Between a robot arm's fixed base and its turning turret there is a gap through which weld spatter could reach the reducer's seal. A guard has to close it. The base offers a machined rim, 410 mm in diameter and 24 mm high, above a flat step; it can be drilled and tapped where needed. The turret's underside lies 57 mm above that step and turns 165 degrees each way. A rubber stop under the turret sweeps past, its inner edge 219 mm from the axis. The guard carries no load, but must not rattle or touch the turret. Sixty arms are built a year, each with one guard.

A strip of 2 mm DC01, cut flat with its holes and then rolled, makes this guard without tooling.

It is 51 mm high and starts 1 mm above the step, so it ends 5 mm under the turret, clear of the moving iron. Fine spatter can still fly in through that slot, but the reducer's seal faces down, 46 mm below it and behind the rim. Rolled to a bore of 410.2 mm, with a seam 3.6 mm open, it slips over the 410 mm rim and can be drawn tight on it.

Twelve 5.5 mm holes, 30 degrees apart and 12 mm above the lower edge, take M5 button screws into the middle of the rim. That many keep a thin rolled strip round and quiet. Strip and screw heads reach about 210 mm from the axis, which leaves 9 mm to the passing stop.

The part in build123d (millimetres):

```python
"""Base band. z = 0 is its lower edge, 1 mm above the base's step."""

import math
from build123d import *

CLEAR = {3: 3.4, 4: 4.5, 5: 5.5, 6: 6.6, 8: 9, 10: 11, 12: 13.5, 16: 17.5, 20: 22}
SKIN_T = 2
GUARD_GAP = 1
BASE_RIM = 410
BAND_H, BAND_SCREW_Z, BAND_SCREWS = 51, 12, tuple(range(15, 360, 30))


def radial(angle, radius, z):
    """The plane that touches a cylinder about z and looks outward."""
    way = Vector(math.cos(math.radians(angle)), math.sin(math.radians(angle)), 0)
    return Plane(way * radius + Vector(0, 0, z), (0, 0, 1), way)


def corners(profile):
    """A turned profile with its chamfers drawn out."""
    out = []
    for before, here, after in zip([profile[-1], *profile], profile, [*profile[1:], profile[0]]):
        for other in (before, after) if len(here) > 2 else ():
            share = here[2] / math.dist(here[:2], other[:2])
            out.append((here[0] + (other[0] - here[0]) * share, here[1] + (other[1] - here[1]) * share))
        out += [here] * (len(here) == 2)
    return out


def half_section(profile):
    return Face(Wire.make_polygon([(r, 0, z) for r, z in corners(profile)]))


def sleeve_section(bore, outside, z0, z1):
    return half_section([(bore / 2, z0), (outside / 2, z0), (outside / 2, z1), (bore / 2, z1)])


def sink(plane, points, profile):
    """Holes of one profile, from a face inward."""
    tool = Solid.revolve(half_section([(0, 0), *profile, (0, profile[-1][1])] if profile[-1][0] else [(0, 0), *profile]), 360, Axis.Z)
    add([plane.location * Pos(*p) * tool for p in points], mode=Mode.SUBTRACT)


def drill(plane, points, d, depth):
    sink(plane, points, [(d / 2, 0), (d / 2, -depth)])


bore = BASE_RIM + 0.2
high = BAND_H
screw_z = BAND_SCREW_Z
angles = BAND_SCREWS
thread = 5
seam = 90

with BuildPart() as strip:
    revolve(Rot(0, 0, seam + GUARD_GAP / 2) * sleeve_section(bore, bore + 2 * SKIN_T, 0, high), Axis.Z, 360 - GUARD_GAP)
    for angle in angles:
        drill(radial(angle, bore / 2 + 2 * SKIN_T, screw_z), [(0, 0)], CLEAR[thread], 3 * SKIN_T)

result = strip.part
```
